A slewing bearing inside a closed steel box must be greased from outside with an ordinary gun. Design the piece that carries the grease through the box's front wall: a nipple in front and a push-in line fitting behind, both M8 × 1 with 5.5 mm of thread, on one axis square to the wall. The wall has an 18 mm hole on that axis for the fitting. Overhead, from 24 mm above the axis, plates jut out up to 15 mm from the wall's face, and the gun must go on without touching them. A screwed cover ends 38 mm below the axis. To the left, seen from the front, the box's side plate juts out 10 mm from the wall's face, 17 mm from the axis. The piece sees mud, rain and the push of a gun by hand. We build 150 machines a year, with one piece in each.

No stock flat bar measures 26 × 22 mm, so the block is sawn from bright 30 × 25 mm bar, milled to size, drilled and tapped. Mild steel lets it be welded to the wall, where a gun's push can't turn it.

It stands 22 mm out, so the nipple's seat is 7 mm in front of the plates overhead and the gun goes straight on. One M8 × 1 thread runs right through and takes both fittings; their 5.5 mm studs leave 11 mm between them as the grease way.

At 26 mm wide, the block covers the 18 mm hole by 4 mm a side. The axis lies 10 mm below its top, which covers the hole there by just 1 mm. The 44 mm height gives long flanks for the weld, and its foot stays 4 mm above the cover. The side plate leaves only 4 mm beside the left flank, too narrow for a torch, so the block is welded to the loose front wall before the box is put together, with fillets of 3 mm leg that clear both plate and cover.

The model, in build123d:

```python
"""Grease block. Brings the slewing ring's greasing point outside the box, and to the front, where a gun goes straight on.

The origin is the middle of the block's foot, on the wall's face. z points up and -y to the front; the nipple's axis lies at z = 34.
"""

from build123d import *

NIPPLE_D = 8
GREASE_BLOCK = (26, 22, 44)
GREASE_OUTLET = 34
DOWN = (Align.CENTER, Align.CENTER, Align.MAX)


def facing(point, way):
    """A place on a face whose z points out of it."""
    return Location(Plane(origin=point, z_dir=way))


def drill(places, d, depth):
    with Locations(*places):
        Cylinder(d / 2, depth, align=DOWN, mode=Mode.SUBTRACT)


GREASE_PORTS = [facing((0, -GREASE_BLOCK[1], GREASE_OUTLET), (0, -1, 0)), facing((0, 0, GREASE_OUTLET), (0, 1, 0))]

with BuildPart() as part:
    Box(*GREASE_BLOCK, align=(Align.CENTER, Align.MAX, Align.MIN))
    drill(GREASE_PORTS[:1], NIPPLE_D, GREASE_BLOCK[1])

result = part.part
```
